An inductive switch, 3 mm across and looking down, has to tell whether a gripper jaw is open or closed, and this piece gives it something to see. Take the M2 thread in the jaw's end face as the origin: the face moves between 9.5 and 12.5 mm from the head's swivel axis, while the switch stands 27.3 to 29.4 mm from that axis, as set, and 0.7 to the side of the thread, with its face 4.5 mm above the thread, or lower if it is slid down in its clamp, and a reach of about 0.5 mm. Close to the jaw a fixed ceiling lies 4.2 above the thread and a wall 2.25 to the same side as the switch. The piece also has to keep two roller cages from creeping out of the jaw's tracks at this end: they are strips that begin 1.65 from the thread toward the wall, one reaching 3.9 above it and one 3.9 below. Apart from their light push it carries no load but its own weight, in a dry hall; 800 a year.

An inductive switch sees any metal, but ferrous ones from farthest: aluminium would cut this reach to about 0.2. The piece also stands in the open. Stainless steel 420 is magnetic and resists rust in a dry hall. A strip 1 mm thick, laser-cut, bent once and then drilled, does the job without tooling. The hole waits for the bend because its edge lies only 0.4 from it, and would be pulled out of shape.

The upright leg lies on the jaw's end face with a 2.2 mm hole for the M2 screw. The other leg reaches out with its top 4.0 above the thread: 0.2 below the ceiling and 0.5 below the switch. That gap is the switch's whole reach, and a bend 1 degree out moves the tip by 0.3, so a switch at 4.5 can't be relied on to see the lug. The switch is therefore slid down and clamped where a 0.25 mm feeler just passes between it and the tip. That puts its face at about 4.25, takes up the bend's error, and leaves half the reach for the part of the face that the tip doesn't cover.

The other jaw's lug sweeps under the same switch as the head swivels. With both bends 1 degree out it could stand 0.6 higher than this one, and would strike. So before the switch is set, the higher lug is taken off and bent down until the two tips lie level within 0.1 under a straightedge, which keeps at least 0.15 clear.

It is 18 mm long, so its tip moves between 27.5 and 30.5 mm from the swivel axis. With the switch set at 29.4, its face spans 27.9 to 30.9. The tip then covers about three quarters of it in one position and none in the other. The width of 3.8 leaves 0.35 to the wall and overlaps the roller cages by 0.25; the upright leg runs 3.6 below the thread to stop the lower one as well. The bend has an inside radius of 1.5, and the tip is rounded.

CAD program (OpenSCAD, mm):

```openscad
// Lug.

$fn = 96;

CLEAR = 2.2;  // ISO 273 fine, for M2
JAW_ABOVE = 4;  // the lug's top; the switch is set 0.25 over its tip with a feeler
LUG_T = 1;
LUG_W = 3.8;
LUG_L = 18;
LUG_BELOW = 3.6;
LUG_R = 1.5;
eps = 0.01;

function arc(centre, r, from, to, n = $fn / 4) =
    [for (i = [0:n]) let (a = from + (to - from) * i / n) centre + r * [cos(a), sin(a)]];

module side() {
    bend = [LUG_T + LUG_R, JAW_ABOVE - LUG_T - LUG_R];
    polygon(concat(
        [[0, -LUG_BELOW], [LUG_T, -LUG_BELOW]],
        arc(bend, LUG_R, 180, 90),
        [[LUG_L, JAW_ABOVE - LUG_T], [LUG_L, JAW_ABOVE]],
        arc(bend, LUG_R + LUG_T, 90, 180)
    ));
}

module slot(length, width) {
    hull()
        for (x = [-1, 1])
            translate([x * (length - width) / 2, 0])
                circle(d = width);
}

module lug() {
    difference() {
        intersection() {
            rotate([90, 0, 0])
                linear_extrude(LUG_W + 2 * eps, center = true)
                    side();
            linear_extrude(2 * (JAW_ABOVE + eps), center = true)
                slot(2 * LUG_L, LUG_W);
        }
        translate([-eps, 0, 0])
            rotate([0, 90, 0])
                cylinder(d = CLEAR, h = LUG_T + 2 * eps);
    }
}

lug();
```
